Under the neck of a panning camera figure, this part holds the pan motor, supports the head and stores the slack of a 3.2 mm cable, nearly two turns at radii of 10 to 16 mm round the axis. From the pan axis at floor level (y back, z up), four posts 4.4 mm thick come down to z = 99.4 at x = ±16, y = ±19.6 and take 2.2 x 9.5 mm screws; the motor's face lies at z = 94 with a 9 x 1.5 mm boss round its 5 mm shaft and lug holes at x = ±15.5, y = -7 for 2.6 x 6.5 mm screws; and the head's 11 mm hub foot ends at z = 97.9 on a washer 10 mm wide and 1 mm thick. The cable leaves downwards with a plug of 14.3 x 4.5 mm, thin leads rise at y = 22, a loudspeaker ends at y = -24.6 and the back wall stands at y = 27, the head may press with 50 N, and 50,000 are needed a year.

One black ABS moulding lines up motor, washer and hub foot, so their centres don't depend on separate pieces. It is hidden, so it needs no gloss.

- A plate of 41 x 46.4 mm, 2 mm thick, has recesses that centre the four posts. At 50 N each screw carries 12.5 N.
- The washer's seat is a 1.25 mm web over the motor's boss. Its shear is 50 / (π x 9.15 x 1.25) = 1.4 MPa.
- A ring round the hub's foot leaves about 0.1 mm a side and keeps side loads off the motor shaft.
- A cup 36.6 mm wide and 8 mm deep holds the cable's coil.
- A slot of 16 x 5.4 mm in the cup's floor passes the plug. Below it hangs a post to which the cable is tied, so a pull from below can't reach the coil.
- A notch in the rear edge lets the thin leads by.

Cup and ring open upwards, motor seat and post downwards, so the mould needs no slides.

The model, in build123d:

```python
"""Motor deck."""

import math
from build123d import *

WALL = 2.0
RIB = 1.2
DRAFT = 0.6
PLAY = 0.15
BIG = (2.6, 2.1, 2.9, 5.2, 5.4)
SMALL = (2.2, 1.75, 2.5, 4.6, 4.8)
MOTOR_OFFSET = 7
LUG_PITCH = 31
LUG_T = 0.8
MOTOR_BOSS = 9
MOTOR_BOSS_H = 1.5
SHAFT_D = 5
HUB_STEM = 11
FOOT_PLAY = 0.09
PAN_MOTOR_Z, DECK_Z, DECK, DECK_POSTS, DECK_SEAT_T = 94, 98, (41, 46.4), (16, 19.6), 1.4
CUP_D = 36.6
CUP_TOP = 108
DECK_SLOT = (16, 5.4)
DECK_SLOT_Y = 13.3
THRUST_Z = 96.9
FOOT_BEARING_Z = 101
HARNESS_D = 3.2  # 20 wires AWG 30, each 0.55 over its FEP, pack into 2.8 inside a sleeve of 0.2
TIE_BAR = 4
DECK_TIE_Z = 89
tan = lambda degrees: math.tan(math.radians(degrees))
seat = lambda x, y, z, way: Plane((x, y, z), z_dir=way)
Y = Vector(0, 1, 0)
Z = Vector(0, 0, 1)
PAN_MOTOR = Plane.XY.offset(PAN_MOTOR_Z)
on = lambda plane, x, y, z=0, way=1: Plane(plane.from_local_coords((x, y, z)), x_dir=plane.x_dir, z_dir=plane.z_dir * way)
SIDES = (1, -1)
CORNERS = [(1, 1), (-1, -1), (1, -1), (-1, 1)]
DECK_TIE = Plane(((HARNESS_D - DECK_SLOT[0]) / 2 + 0.1, DECK_SLOT_Y, DECK_TIE_Z), x_dir=Y, z_dir=-Z)
lug_screws = lambda motor: [on(motor, s * LUG_PITCH / 2, -MOTOR_OFFSET, -LUG_T, -1) for s in SIDES]
DECK_SEATS = [seat(u * DECK_POSTS[0], v * DECK_POSTS[1], DECK_Z, -Z) for u, v in CORNERS]


def cone(at, d, z0, z1, grow=0):
    start, length = on(at, 0, 0, z0, 1 if z1 > z0 else -1), abs(z1 - z0)
    return Solid.make_cone(d / 2, d / 2 + grow * length * tan(DRAFT), length, start) if grow else Solid.make_cylinder(d / 2, length, start)


def bar(at, w, h, z0, z1, grow=0):
    more = grow * abs(z1 - z0) * tan(DRAFT)
    wedge = Solid.make_wedge(w, abs(z1 - z0), h, -more, -more, w + more, h + more)
    return on(at, 0, 0, z0, 1 if z1 > z0 else -1) * (Rot(90, 0, 0) * Pos(-w / 2, 0, -h / 2) * wedge)


def prism(at, points, z0, z1, radius=0, grow=0):
    with BuildPart() as solid:
        with BuildSketch(at.offset(z0)) as outline:
            Polygon(*points, align=None)
            if radius:
                fillet(outline.vertices(), radius)
        extrude(amount=abs(z1 - z0), dir=at.z_dir * (1 if z1 > z0 else -1), taper=-grow * DRAFT)
    return solid.part


def tablet(at, w, h, radius, z0, z1, grow=0):
    return prism(at, [(-w / 2, -h / 2), (w / 2, -h / 2), (w / 2, h / 2), (-w / 2, h / 2)], z0, z1, radius, grow)


def lead_in(at, d, z=0, way=-1, size=0.3):
    """The chamfer at the mouth of a bore that runs that way from z."""
    return Solid.make_cone(d / 2 + size + 0.1, d / 2 - 0.1, size + 0.2, on(at, 0, 0, z - 0.1 * way, way))


def pilot(at, screw, z, depth):
    return [cone(at, screw[1], z + 0.5, z - depth, -1), lead_in(at, screw[1], z)]


def tie_post(tie, bundle, thick, z0, z1):
    """The bar to which a bundle is tied, from its tip to its root."""
    return bar(on(tie, 0, -(bundle + thick) / 2 - 0.07), TIE_BAR - 0.08, thick - 0.08, z0, z1, 1)


floor, foot = DECK_Z + WALL, HUB_STEM + 2 * FOOT_PLAY
with BuildPart() as deck:
    with BuildSketch(Plane.XY.offset(DECK_Z)):
        RectangleRounded(*DECK, 3.5)
        with Locations((0, DECK[1] / 2)):  # the leads pass here
            RectangleRounded(24, 6, 2, mode=Mode.SUBTRACT)
    extrude(amount=WALL, taper=2 * DRAFT)
    add(cone(Plane.XY, CUP_D + 2 * RIB, CUP_TOP, floor - 1, 1) - cone(Plane.XY, CUP_D, CUP_TOP, floor - 2, -1))
    add(cone(Plane.XY, HUB_STEM + 3.2, FOOT_BEARING_Z, floor - 1, 1))  # bears the hub's foot before the motor's shaft has used up its play
    add(cone(Plane.XY, HUB_STEM + 3.2, PAN_MOTOR_Z, DECK_Z + 1, 1))
    add([cone(Plane.XY, foot, THRUST_Z, FOOT_BEARING_Z + 1, 1), lead_in(Plane.XY, foot + 0.1, FOOT_BEARING_Z)], mode=Mode.SUBTRACT)
    for at in lug_screws(PAN_MOTOR):
        add(cone(at, BIG[3], -LUG_T, PAN_MOTOR_Z - LUG_T - DECK_Z - 1, 1))
        add(pilot(at, BIG, -LUG_T, floor - PAN_MOTOR_Z + 0.01), mode=Mode.SUBTRACT)
    add(tablet(on(Plane.XY, 0, DECK_SLOT_Y), *DECK_SLOT, 1, DECK_Z - 0.1, floor + 1, 2), mode=Mode.SUBTRACT)
    add(tie_post(DECK_TIE, HARNESS_D, WALL, 2.2, DECK_TIE_Z - DECK_Z - 0.5))
    add([cone(PAN_MOTOR, MOTOR_BOSS + PLAY, -1, MOTOR_BOSS_H + PLAY), cone(PAN_MOTOR, SHAFT_D + 1, 0, 4), lead_in(PAN_MOTOR, MOTOR_BOSS + PLAY, 0, 1)], mode=Mode.SUBTRACT)
    add([cut for at in DECK_SEATS for cut in (cone(at, SMALL[2], 1, -3), cone(at, SMALL[3] + 0.1, -DECK_SEAT_T, -3))], mode=Mode.SUBTRACT)

result = deck.part
```
